A wall-spraying robot carries its paint in a hopper. This part is the hopper's floor and its two long walls. Datum: the outlet's axis and the floor's underside; x along the short way.

- It holds 50 L of latex paint or thin putty, 1.5 kg/L, and must run empty toward the outlet.
- Flat end plates close it at x ±116.
- The rim is 446 mm up, under a gasket.
- The covers outside are 677 mm apart.
- The outlet has a 40 mm pilot and a 48 mm flange under the floor.
- Two M14 fittings, with seats 22 mm across, go in at x 55, y −25 and at x −75, y 0.
- It is flushed with water every day.
- 100 a year.

Daily water and waterborne paint call for 304 stainless. The trough is one 1.5 mm sheet, laser-cut, bent four times and pressed once, so the only long seams are at the end plates. It is passivated after welding.

It is 640 mm wide outside. The floor has a 100 mm strip, wide enough to seat the outlet's flange and both fittings. From there it rises at 18° to the upright walls, 90 mm up, so paint runs to the middle. A level strip would not run empty, which the brief asks: each millimetre of paint left on its 100 × 232 mm is 23 mL, which would have to be brushed into the outlet at the daily flush. So the strip is pressed after bending, and falls 3 mm from its edges to a flat of 60 × 68 mm round the outlet. Toward the end plates that is 3 mm in 85, or 2°. The press stretches the sheet by 2% at most, which 304 takes easily.

The outlet's flange seats on the flat. Each fitting seats on one even slope, and the one at x 55 clears the nearest crease by 2 mm. The fittings lean 2° and sit 1 to 2 mm higher than the flange, which their hose and lead take up. The outlet's strainer holds back the last 5 mm of paint until it is lifted. Apart from a 1 mm rim, only the flat is then level: a millimetre of paint on it is 3 mL, and goes out with the flush water, as does what clings to the slopes.

The section gives (640 × 356 + 370 × 87) × 232 mm, about 60 L to the brim, and 50 L stays some 70 mm below it.

A full hopper presses on the floor with 6.6 kPa. Over the 232 mm between the ends that bends the sheet with 80 to 120 MPa, depending on how stiffly the ends hold it, which 1.5 mm of 304 can take.

Holes of 40.2 and 14.3 mm fit the outlet's pilot and the fittings.

The part in FreeCAD (millimetres):

```python
"""Hopper trough."""

import math
import FreeCAD as App
import Part
from FreeCAD import Vector

SHEET = 1.5  # the trough's thickness
HOPPER_L = 232
HOPPER_HALF = 320
HOPPER_TOP = 1216
HOPPER_KNEE = 860
HOPPER_LOW = 770
HOPPER_FLAT = 50
HOPPER_FALL = 3  # of the pressed floor strip, from its edges to the outlet
OUTLET_FLAT = (30, 34)  # half the level flat round the outlet, along x and y
HOPPER_PORTS = {"Return tail": (55, -25), "Level switch": (-75, 0)}
X, Y, Z = Vector(1, 0, 0), Vector(0, 1, 0), Vector(0, 0, 1)


def outline(corners):
    """A face through corners (u, v); a third number rounds the corner."""
    points, runs = [Vector(c[0], c[1], 0) for c in corners], []
    for k, (p, corner) in enumerate(zip(points, corners)):
        if len(corner) < 3:
            runs.append((p, None, p))
            continue
        size = corner[2]
        a, b = (points[k - 1] - p).normalize(), (points[(k + 1) % len(points)] - p).normalize()
        half = a.getAngle(b) / 2
        leg = size / math.tan(half)
        runs.append((p + a * leg, p + (a + b).normalize() * (size / math.sin(half) - size), p + b * leg))
    edges = []
    for (start, middle, end), following in zip(runs, runs[1:] + runs[:1]):
        if middle is not None:
            edges.append(Part.Arc(start, middle, end).toShape())
        edges.append(Part.LineSegment(end, following[0]).toShape())
    return Part.Face(Part.Wire(edges))


def strip(path, t):
    """The section of a bent sheet: path is one face, with its radii, and the metal lies to its left."""
    points, other = [Vector(c[0], c[1], 0) for c in path], []
    ways = [(b - a).normalize() for a, b in zip(points, points[1:])]
    for p, corner, a, b in zip(points, path, [ways[0], *ways], [*ways, ways[-1]]):
        q = p + Z.cross(a + b) * (t / (1 + a.dot(b)))
        other.append((q.x, q.y, corner[2] - math.copysign(t, a.cross(b).z)) if len(corner) > 2 else (q.x, q.y))
    return outline([*path, *reversed(other)])


def pad(face, axis, start, end):
    """Extrudes a face drawn in (y, z) or (x, z) along X or Y."""
    turn = App.Rotation(Vector(1, 1, 1), 120) if axis is X else App.Rotation(X, 90)
    face.Placement = App.Placement(axis * start, turn)
    return face.extrude(axis * (end - start))


def floor_fall():
    """The room that the press adds under the floor strip; a rim of 1 mm stays level for the seams and the bends."""
    x, y, (u, v) = HOPPER_L / 2 - 1, HOPPER_FLAT - 1, OUTLET_FLAT
    along = pad(outline([(-u, 0), (u, 0), (x, HOPPER_FALL), (-x, HOPPER_FALL)]), Y, -y, y)
    across = pad(outline([(-v, 0), (v, 0), (y, HOPPER_FALL), (-y, HOPPER_FALL)]), X, -x, x)
    return along.common(across)


def make_hopper_trough():
    top, knee, fall = HOPPER_TOP - HOPPER_LOW, HOPPER_KNEE - HOPPER_LOW, floor_fall()
    path = [
        (-HOPPER_HALF, top),
        (-HOPPER_HALF, knee, 5),
        (-HOPPER_FLAT, HOPPER_FALL, 5),
        (HOPPER_FLAT, HOPPER_FALL, 5),
        (HOPPER_HALF, knee, 5),
        (HOPPER_HALF, top),
    ]
    trough = pad(strip(path, SHEET), X, -HOPPER_L / 2, HOPPER_L / 2)
    trough = trough.fuse(fall).removeSplitter()
    trough = trough.cut(fall.translated(Vector(0, 0, SHEET)))
    trough = trough.cut(Part.makeCylinder(40.2 / 2, SHEET))
    for x, y in HOPPER_PORTS.values():
        trough = trough.cut(Part.makeCylinder(14.3 / 2, SHEET + HOPPER_FALL, Vector(x, y, 0)))
    return trough.removeSplitter()


result = make_hopper_trough()
Part.show(result)
```
